Design the sliding jaw of a pneumatic gripper, 1,600 a year, interchangeable without matching. Zero is the outer end of its finger pad: y runs inward, z up into the housing. The housing's T-slot is 12 mm wide up to z 8, then 22 mm wide to z 19; the jaw slides 4 mm outwards. Closed, a fixed plate begins at y 27 and reaches up to z 2.2. A wedge moves 10 mm down from z 12.5; there its core face is at y 36.2, and its hook, 8 mm wide on a 3.6 mm web, spans y 29.4 to 32.6, all leaning outward by 0.4 mm per mm of z. Its head is 6 mm high and pulls with up to 1.9 kN. Fingers up to 50 mm long have M5 screws at y 7.5 and 20.5, centred by 8 mm sleeves, 2.5 mm deep in the jaw. A switch target, 7.8 mm wide with a round underside, sits on an axis at z 15.5 in the outer end, needs 15.5 mm of depth, and is set by an M3 screw and locked from the side. Its top stands out of the bar, at z 20. The key for its lock comes through a 4 mm wide slot in the housing's back, at z 16 from y 1.4 to 9.4.

Long fingers press the bar's ends hard against the slot, so the jaw is 16MnCr5, milled, case hardened and ground on guide faces, pad and seats. The T-bar is ground to 21.95 × 10.95 mm, which leaves 0.05 mm of play with any housing.

The pad is 26.5 mm long. Beyond it the jaw steps back to z 2.5, which clears the plate by 0.3 mm. The inner end is cut at the wedge's slope, 0.3 mm clear of its core.

The hook's slot is milled before hardening, with 0.06 mm of play on each face. Beside it the neck keeps walls of 1.6 mm: 1,900 / (2 × 1.6 × 6) = 99 MPa in tension. The pull on the slot's lips acts 1.8 mm inside the middle of each wall and bends it: 950 × 1.8 / (6 × 1.6² / 6) = 668 MPa, if the T-bar above gives no help. The sum of 767 MPa is too much for the core steel, but a case of about 60 HRC bears a single pull of this size. So the slot is hardened too, with a case 0.3 to 0.4 mm deep: under it the core sees at most 99 + 668 × 0.5 / 0.8 = 517 MPa, and the walls stay tough. But the slot's inner corners are drawn sharp, and repeated pulls can crack them. They must be rounded to 0.2 mm, for which the gap beside the hook has room. Whether the walls then last for millions of strokes at 1.9 kN is open until a jaw has been tested.

The target's pocket has a round floor at z 11.5. The finger drillings therefore end at about 10.4 mm, which still gives 5.8 mm of M5 thread under each sleeve seat. Locking threads are cut in both sides, so that one jaw serves either end of the gripper.

The model, in build123d:

```python
"""Jaw."""

import math
from collections import namedtuple
from build123d import *

Drilling = namedtuple("Drilling", "drill depth size length mouth", defaults=(0, 0, 0))
DRILL_ANGLE = 140
EDGE = 0.3  # broken edges and lead-ins
JAW_STROKE = 4
PISTON_STROKE = 10
SLOPE = JAW_STROKE / PISTON_STROKE
LENGTH = 80
BAR_W = 22
BAR_H = 11
SLOT_Z = 18
LIP_Z = SLOT_Z - BAR_H
GUIDE_PLAY = 0.05  # of jaws, wedge and rod in the coated housing; any jaw fits any housing
PLATE_RECESS = 1.2
STEP_Z = PLATE_RECESS + 0.3
WEDGE_Z = STEP_Z + PISTON_STROKE
HOOK_W = 8
WEB_W = 3.6
WEB_R = 0.5
CORE_Y, HOOK_IN_Y, HOOK_OUT_Y = 3.8, 7.4, 10.6  # the three slopes where they meet the tip
HOOK_PLAY = 0.06  # a side: the jaw's T-slot is milled to size before hardening, where a wire would erode it after
HOOK_SIDE_GAP, CORE_GAP = 0.2, 0.3
JAW_PROUD, NECK_W = 1, 11.6
JAW_L, PAD_L, JAW_LEAD = 39, 26.5, 0.5
JAW_W = BAR_W - GUIDE_PLAY
JAW_STEP = JAW_PROUD + STEP_Z
JAW_SHOULDER = JAW_PROUD + LIP_Z + GUIDE_PLAY / 2
JAW_H = JAW_PROUD + SLOT_Z - GUIDE_PLAY / 2
FINGER_Y = (7.5, 20.5)
FINGER_THREAD = Drilling(4.2, 9.6, 5, 8.3)  # M5
SLEEVE_SEAT_D, SLEEVE_SEAT_DEPTH = 8, 2.5  # 8 H7
SEAT_RELIEF_D, SEAT_RELIEF_W = 8.3, 0.6  # run-out for the grinding wheel
MOUTH_W = WEB_W + 2 * (WEB_R + 0.1)  # between the lips of the T-slot
POCKET_W, POCKET_CHAMFER, DOG_AXIS = 8, 0.2, 15.5
POCKET_DEPTH = 15.5
DOG_THREAD = Drilling(2.5, 11, 3, 10)  # M3
LOCK_Y = 7.4
LOCK_AT = 16
LOCK_THREAD = Drilling(2.5, 9.5, 3, 8.5, 3.2)  # M3 in both cheeks, so that one jaw serves both ends with its screw to the back
SIDES = (-1, 1)
FROM_BELOW = (Align.CENTER, Align.CENTER, Align.MIN)


def drill_point(d):
    return d / 2 / math.tan(math.radians(DRILL_ANGLE / 2))


def half_section(*corners):
    """Half the section of a round shape about Z, from its (radius, z) corners."""
    with BuildSketch(Plane.XZ) as section:
        Polygon(*corners, align=None)
    return section.sketch


def drilled(hole):
    """The room of a Drilling that goes down from the origin."""
    top = (hole.size or hole.drill) / 2
    corners = [(0, 0), (hole.mouth / 2, 0), (top, top - hole.mouth / 2)] if hole.mouth else [(0, 0), (top, 0)]
    if hole.size:
        corners += [(top, -hole.length), (hole.drill / 2, -hole.length)]
    corners += [(hole.drill / 2, -hole.depth), (0, -hole.depth - drill_point(hole.drill))]
    with BuildPart() as room:
        revolve(half_section(*corners), Axis.Z)
    return room.part


def jaw_slope(wedge_y, z):
    """Where the wedge's slope that starts at wedge_y lies in the jaw, at the jaw's height z."""
    return LENGTH / 2 - wedge_y - SLOPE * (z - JAW_PROUD - WEDGE_Z)


def jaw_band(inner, outer):
    """Side view of the jaw between two of the wedge's slopes."""
    with BuildSketch(Plane.YZ) as band:
        Polygon((jaw_slope(outer, 0), 0), (jaw_slope(inner, 0), 0),
                (jaw_slope(inner, JAW_H), JAW_H), (jaw_slope(outer, JAW_H), JAW_H), align=None)
    return band.sketch


with BuildPart() as jaw:
    # T-section, stepped to pass over the plate
    with BuildSketch(Plane.XZ):
        Rectangle(NECK_W, JAW_H, align=(Align.CENTER, Align.MIN))
        with Locations((0, JAW_SHOULDER)):
            Rectangle(JAW_W, JAW_H - JAW_SHOULDER, align=(Align.CENTER, Align.MIN))
    extrude(amount=-JAW_L)
    chamfer(jaw.edges().group_by(Axis.Z)[0].sort_by(Axis.Y)[0], EDGE)
    with Locations((0, PAD_L, 0)):
        Box(BAR_W, JAW_L, JAW_STEP, align=(Align.CENTER, Align.MIN, Align.MIN), mode=Mode.SUBTRACT)

    # Slanted inner end, its lead-in, and the T-slot for the wedge's hook
    extrude(jaw_band(-JAW_L, CORE_Y + CORE_GAP), BAR_W, both=True, mode=Mode.SUBTRACT)
    slant = jaw.faces().filter_by(lambda f: f.normal_at().Y > 0.5 and f.normal_at().Z > 0.1)[0]
    chamfer([e for e in slant.edges() if abs(e.center().X) > JAW_W / 2 - EDGE], JAW_LEAD)
    extrude(jaw_band(0, HOOK_OUT_Y), MOUTH_W / 2, both=True, mode=Mode.SUBTRACT)
    extrude(jaw_band(HOOK_IN_Y - HOOK_PLAY, HOOK_OUT_Y + HOOK_PLAY), HOOK_W / 2 + HOOK_SIDE_GAP, both=True, mode=Mode.SUBTRACT)

    # Finger threads under the seats of the centring sleeves
    seat = SLEEVE_SEAT_D / 2
    with Locations(*((0, y, 0) for y in FINGER_Y)):
        Cylinder(seat, SLEEVE_SEAT_DEPTH, align=FROM_BELOW, mode=Mode.SUBTRACT)
        Cone(seat + EDGE, seat, EDGE, align=FROM_BELOW, mode=Mode.SUBTRACT)
        add(drilled(FINGER_THREAD), rotation=(180, 0, 0), mode=Mode.SUBTRACT)
        with Locations((0, 0, SLEEVE_SEAT_DEPTH - SEAT_RELIEF_W)):
            Cylinder(SEAT_RELIEF_D / 2, SEAT_RELIEF_W, align=FROM_BELOW, mode=Mode.SUBTRACT)

    # Pocket for the trip dog, its adjusting thread and its locking threads
    with BuildSketch(Plane.XZ):
        with Locations((0, DOG_AXIS + POCKET_W)):
            SlotCenterToCenter(2 * POCKET_W, POCKET_W, rotation=90)
    extrude(amount=-POCKET_DEPTH, mode=Mode.SUBTRACT)
    with BuildSketch(Plane.XZ):
        with Locations((0, DOG_AXIS + POCKET_W)):
            SlotCenterToCenter(2 * POCKET_W, POCKET_W + 2 * POCKET_CHAMFER, rotation=90)
    extrude(amount=-2 * POCKET_CHAMFER, taper=45, mode=Mode.SUBTRACT)
    with Locations(Plane((0, POCKET_DEPTH, DOG_AXIS), z_dir=(0, -1, 0))):
        add(drilled(DOG_THREAD), mode=Mode.SUBTRACT)
    with Locations(*(Plane((s * JAW_W / 2, LOCK_Y, LOCK_AT), z_dir=(s, 0, 0)) for s in SIDES)):
        add(drilled(LOCK_THREAD), mode=Mode.SUBTRACT)

result = jaw.part
```
